A prosthetic thumb has a stiff core with soft silicone moulded round it. The core takes the grip. Datum: the thumb's pivot, x toward the tip.

- Pivot bearing: 6.02 mm outside, pressed in.
- The driving link's pin is a rivet with a 4 mm shank, at (-13.3, -3.8). The link runs under the core, on its -z side (y toward the thumb's back, z up). The rivet's set head must lie flush on the side away from the link.
- The fingers press on the tip near (57, 20) with up to 86 N, across the thumb.
- Beyond the root the core must stay inside the soft thumb. The back of that runs through (3.5, 13.5), (22, 20.6), (36, 26) and (54, 23.5); the palm side through (16, 3.5), (27, 11.5), (39, 16.5) and (52.5, 15.8).
- Room along the pivot for the core: 3.2 mm.
- Keep it light: it moves at every grip.
- 200 a year.

All the loads lie in one plane, so a flat profile on edge is stiff where it matters. It is laser-cut from 3 mm 6061-T6, and the pivot and rivet holes are reamed.

The outline follows the bending moment. It is about 17 mm deep at the pivot, some 9 mm a third of the way out, and ends in a 1.6 mm radius. The highest stress is 40 mm out, where 4.4 mm of depth is left: 86 × 17/(3 × 4.4²/6) = 151 MPa, against a yield of about 275.

The palm side is hollowed by two 4 mm radii. This bends the core with the thumb and leaves room for silicone on the gripping side.

Behind the pivot a tail with a 4.5 mm end radius takes the rivet. Its 4 mm hole is countersunk to 5.5 mm, so the set head lies flush.

CAD program (OpenSCAD, mm):

```openscad
// Thumb core.

$fn = 96;

function polar(r, angle, about = [0, 0]) =
    [about[0] + r * cos(angle), about[1] + r * sin(angle)];

TAIL_PIN = polar(13.8, 196);
PIVOT_D = 4;
CORE_T = 3;
THUMB_SLEEVE_D = 6;
TAIL_SET_D = 5.5;
THUMB_OUTLINE = [
    [TAIL_PIN[0], TAIL_PIN[1], 4.5],
    [0.5, 0.3, 7],
    [18.8, 3.5, -4],
    [40, 14.8, -4],
    [53, 20.3, 1.6],
    [35.8, 19.6, 4],
    [0.5, 3.6, 6.5]
];
eps = 0.01;

function turn(angle) = angle - 360 * floor(angle / 360);

// The angle at which the line from circle a to circle b leaves them.
function way(a, b) =
    atan2(b[1] - a[1], b[0] - a[0])
    - asin((b[2] - a[2]) / norm([b[0] - a[0], b[1] - a[1]])) - 90;

// The outline that runs anticlockwise round circles [x, y, radius], and inside those with a negative radius.
module round_circles(circles) {
    n = len(circles);
    ways = [for (k = [0 : n - 1]) way(circles[k], circles[(k + 1) % n])];
    polygon([
        for (k = [0 : n - 1])
            let (
                c = circles[k],
                start = ways[(k + n - 1) % n],
                sweep = turn(ways[k] - start) - (c[2] < 0 ? 360 : 0),
                steps = max(1, ceil(abs(sweep) * $fn / 360))
            )
            for (i = [0 : steps]) polar(c[2], start + sweep * i / steps, c)
    ]);
}

// A flat piece with a hole at its origin and another at a point.
module two_eyed(first, at, second, thick) {
    linear_extrude(thick)
        difference() {
            children();
            circle(d = first);
            translate(at) circle(d = second);
        }
}

difference() {
    two_eyed(THUMB_SLEEVE_D, TAIL_PIN, PIVOT_D, CORE_T)
        round_circles(THUMB_OUTLINE);
    // 90 degree countersink
    translate([TAIL_PIN[0], TAIL_PIN[1], CORE_T - TAIL_SET_D / 2])
        cylinder(h = TAIL_SET_D / 2 + eps, r1 = 0, r2 = TAIL_SET_D / 2 + eps);
}
```
